Two of these go into each robot, 100 a year. They hold the chassis's side plates apart at the bottom and carry two equipment trays.

- Datum: the middle between the side plates, at the height of their holes; x across, y forward, z up.
- Side plates: inner faces at x = ±185, each with two 5.5 holes at y = ±6.5, z = 0.
- Trays: undersides at z = 6, with 4.5 holes at x = ±95 and ±160, y = 0, screwed from above.
- Room: stair edges pass below, so stay above z = −10.
- Load: each tray weighs up to 6 kg and rests on two bars. With a bounce of 5 g that is 150 N per tray on this bar, about 127 from the middle.
- Splashes and grit.

A piece of 25 x 12 flat bar does this with no machining but holes. It is sawn to 370, then drilled and tapped in a jig.

With the screws at mid-height, 12 mm puts the top face right under the trays and the underside at −6, clear of the stairs. The width of 25 leaves metal round two M5 threads 13 apart in each end. They are 14 deep, and being a pair they stop the bar from turning.

Four M4 threads go right through for the trays.

Bending is mild: 150 N x 58 mm = 8.7 N m. Across a thread the modulus is 21 x 12²/6 = 504 mm³, so the stress is 17 MPa. 6061-T6, anodised, stands that and the wet.

The model, in build123d:

```python
"""Cross bar."""

from build123d import *

FRAME_X = 189
SIDE_T = 4
INNER_X = FRAME_X - SIDE_T
BAR_W, BAR_T, BAR_PITCH = 25, 12, 13
TRAY_SCREWS = (95, 160)
THREAD = {3: 0.5, 4: 0.7, 5: 0.8, 6: 1, 8: 1.25}
SIDES = (1, -1)


def level(z):
    return Plane.XY.offset(z)


def outline(*points):
    """A face through corners (u, v) or (u, v, radius)."""
    if sum(a[0] * b[1] - a[1] * b[0] for a, b in zip(points, points[1:] + points[:1])) < 0:
        points = points[::-1]
    with BuildSketch(mode=Mode.PRIVATE) as face:
        Polygon(*[p[:2] for p in points], align=None)
        for u, v, radius in (p for p in points if len(p) == 3 and p[2]):
            fillet(face.vertices().sort_by_distance((u, v, 0))[0], radius)
    return face.sketch


def window(u0, u1, v0, v1, radius=0):
    return outline((u0, v0, radius), (u1, v0, radius), (u1, v1, radius), (u0, v1, radius))


def pad(plane, face, amount, mode=Mode.ADD):
    extrude(plane * face, amount=amount, dir=plane.z_dir, mode=mode)


def cut(plane, face, amount):
    pad(plane, face, amount, Mode.SUBTRACT)


def discs(points, d):
    with BuildSketch(mode=Mode.PRIVATE) as face:
        with Locations(*points):
            Circle(d / 2)
    return face.sketch


def holes(plane, points, d, depth):
    cut(plane, discs(points, d), -depth)


def turned(*profile, at=Location(), mode=Mode.ADD):
    """Revolves corners (radius, z) about z."""
    revolve(at * (Plane.XZ * outline(*profile)), Axis(at), mode=mode)


def tapped(plane, points, d, depth):
    """Blind threads, with the core drilled two pitches deeper."""
    core, floor = round(d - THREAD[d] + 0.01, 1) / 2, depth + 2 * THREAD[d]
    for p in points:
        turned((0, 0), (d / 2, 0), (d / 2, -depth), (core, -depth), (core, -floor), (0, -floor - 0.6 * core), at=plane.location * Pos(*p), mode=Mode.SUBTRACT)


def block(x0, x1, y0, y1, z0, z1, radius=0, mode=Mode.ADD):
    pad(level(z0), window(x0, x1, y0, y1, radius), z1 - z0, mode)


X = Vector(1, 0, 0)
Y = Vector(0, 1, 0)


def bar_ends(half):
    return [Plane((s * half, 0, 0), x_dir=Y, z_dir=s * X) for s in SIDES]


def tapped_bar(half):
    """A flat bar along x with two threads in each end."""
    block(-half, half, -BAR_W / 2, BAR_W / 2, -BAR_T / 2, BAR_T / 2)
    for face in bar_ends(half):
        tapped(face, [(t * BAR_PITCH / 2, 0) for t in SIDES], 5, 14)


with BuildPart() as bar:
    tapped_bar(INNER_X)
    holes(level(BAR_T / 2), [(s * x, 0) for s in SIDES for x in TRAY_SCREWS], 4, BAR_T)

result = bar.part
```
